We need a shaft that links two gear groups in a milling machine's speed gearbox. Measure from the inner face of its front bearing; the rear bearing's inner face lies 412 mm behind. Both are 6305 (25 x 62 x 17 mm).

Three wheels, each 24 mm wide, stay fixed with their front faces at 230, 307 and 384 mm. Ahead of them a gear cluster slides by hand between 15 and 226 mm. All have bores for six splines, 28 x 34 mm, 7 mm wide (ISO 14).

The shaft carries up to 222 N m, and twice that at a stall. The worst bending comes from a cluster gear of 108 mm pitch diameter, in mesh at 181 mm.

At assembly the wheels already hang in the housing, and the shaft is pushed through them from the front. It runs in oil, at up to 550 rpm. Yearly number: 300.

Since the shaft has to pass through its own gears, whatever goes through them may not be thicker than their bores. I run one set of eight splines, 42 x 48 mm and 8 mm wide (ISO 14), from 10 to 411 mm, and ask for bores to match. It drives the fixed wheels and guides the sliding cluster, and it is milled in one setting.

The wheels are held by six circlips of 48 x 1.75 mm (DIN 471) in grooves of 45.5 mm. Behind the last groove only 1.2 mm of the splines is left. At 100 MPa in shear that still holds 8 x 8 x 1.2 x 100 = 7.7 kN, and spur gears hardly push along the shaft. The splines centre on their flanks, so the crests are turned 0.3 mm under size, to 47.7 mm. Each end has a ground 25 mm seat, 17 mm long, with a light press fit for its bearing. A 34 mm shoulder stands against each bearing, so that the shaft touches only the inner ring.

Bending decides the size. The cluster gear pushes with 222 / 0.054 = 4.1 kN near mid-span, which alone makes about 435 N m. The bores you give, for six splines of 28 x 34 mm, would leave the shaft too slender for that. With the spline teeth counted in, its section would have 42,800 mm⁴. Over the 429 mm between the bearings' middles, the cluster gear would be pushed aside by 4110 x 189.5² x 239.5² / (3 x 210,000 x 42,800 x 429) = 0.73 mm, where spur gears of this size bear about 0.25 mm. The front bearing would tilt by 0.0054 rad, and a 6305 bears 0.003 at most. Eight splines of 42 x 48 mm have 193,800 mm⁴. That brings the bend down to 0.73 x 42,800 / 193,800 = 0.16 mm and the tilt to 0.0012 rad. How far the shaft bends under this load is still to be tested.

On the 41.9 mm spline root the bending makes 60 MPa, and about 120 MPa at a stall. Plain C45 would bear that too, but the cluster slides on the flanks, and 42CrMo4, bought quenched and tempered, wears less there. I therefore use it, turned, splined and ground.

The shaft goes in only if the other pieces change with it. I ask the designers of the three wheels and the cluster for bores with eight splines of 42 x 48 mm, 8 mm wide. The cluster's sleeve, 48 mm outside, would vanish in that bore. It has to grow to 60 mm, which still fits under the 62 mm root of the 18-tooth gear cut on it. Its key must lie over a land of the bore, where 5 mm is left under the 4 mm keyway; over a groove it would be 2 mm. The bores of its other two gears grow to 60 mm, and its grooved collar to 82 mm outside and 68 mm in the groove, with the shift fork's jaw to suit.

The part in CadQuery (millimetres):

```python
"""Third shaft of the speed gearbox; z runs to the rear, and the front bearing's inner face is z = 60."""

from math import asin, cos, degrees, radians, sin
import cadquery as cq

SPLINE_PLAY = 0.05
CREST_PLAY = 0.3
CENTRE_D = 5
SEAT = 0.011  # on a gear shaft's bearing seats, k5
CIRCLIPS = {48: (45.5, 1.75, 56)}  # DIN 471: groove, thickness, outside
SPLINE_48 = (8, 42, 48, 8)
SHOULDER = (34, 10, 1)  # against the bearings: diameter, length in front and behind
GEAR_ROOM = (60, 550)
BRIDGE = (472, 497)
GEAR_WIDTH, GEAR_PITCH, SHIFT = 24, 27, 50
FIRST_Y = 340
FIRST_FIXED = [FIRST_Y - SHIFT, FIRST_Y + GEAR_PITCH, FIRST_Y + 2 * GEAR_PITCH + SHIFT]
FRONT_SEAT = 43
wall = BRIDGE[0]

count, minor, major, width = SPLINE_48
seat_r = (25 + SEAT) / 2
crest_r = (major - CREST_PLAY) / 2
shoulder_r = SHOULDER[0] / 2
splines = (GEAR_ROOM[0] + SHOULDER[1], wall - SHOULDER[2])  # where they start and end
end = wall + 17
edge = 1

# 60 degree centres for turning and grinding
centre_r = CENTRE_D / 2
centre_depth = CENTRE_D * cos(radians(30))

shaft = (
    cq.Workplane("XZ")
    .polyline([
        (0, FRONT_SEAT + centre_depth),
        (centre_r, FRONT_SEAT),
        (seat_r - edge, FRONT_SEAT),
        (seat_r, FRONT_SEAT + edge),
        (seat_r, GEAR_ROOM[0]),
        (shoulder_r, GEAR_ROOM[0]),
        (shoulder_r, splines[0]),
        (crest_r, splines[0]),
        (crest_r, splines[1]),
        (shoulder_r, splines[1]),
        (shoulder_r, wall),
        (seat_r, wall),
        (seat_r, end - edge),
        (seat_r - edge, end),
        (centre_r, end),
        (0, end - centre_depth),
    ])
    .close()
    .revolve(360, (0, 0), (0, 1))
)

# Where the circlips start that hold the gears on the shaft
groove, thick, _ = CIRCLIPS[48]
for y in FIRST_FIXED:
    for z in (y - thick, y + GEAR_WIDTH):
        ring = (
            cq.Workplane("XY", origin=(0, 0, z - 0.05))
            .circle(major / 2 + 1)
            .circle(groove / 2)
            .extrude(thick + 0.1)
        )
        shaft = shaft.cut(ring)

# A shaft's flute: how far its flat floor lies from the axis, and half its width
root_r = (minor - 2 * SPLINE_PLAY) / 2
root_angle = radians(180 / count - degrees(asin((width - SPLINE_PLAY) / (2 * root_r))))
floor, half = root_r * cos(root_angle), root_r * sin(root_angle)
mouth = (
    floor + major / 4 * cos(radians(180 / count)),
    half + major / 4 * sin(radians(180 / count)),
)
flute = (
    cq.Workplane("XY", origin=(0, 0, GEAR_ROOM[0]))
    .polyline([(floor, -half), (mouth[0], -mouth[1]), mouth, (floor, half)])
    .close()
    .extrude(wall - GEAR_ROOM[0])
)
for k in range(count):
    shaft = shaft.cut(flute.rotate((0, 0, 0), (0, 0, 1), (k + 0.5) * 360 / count))

result = shaft
```
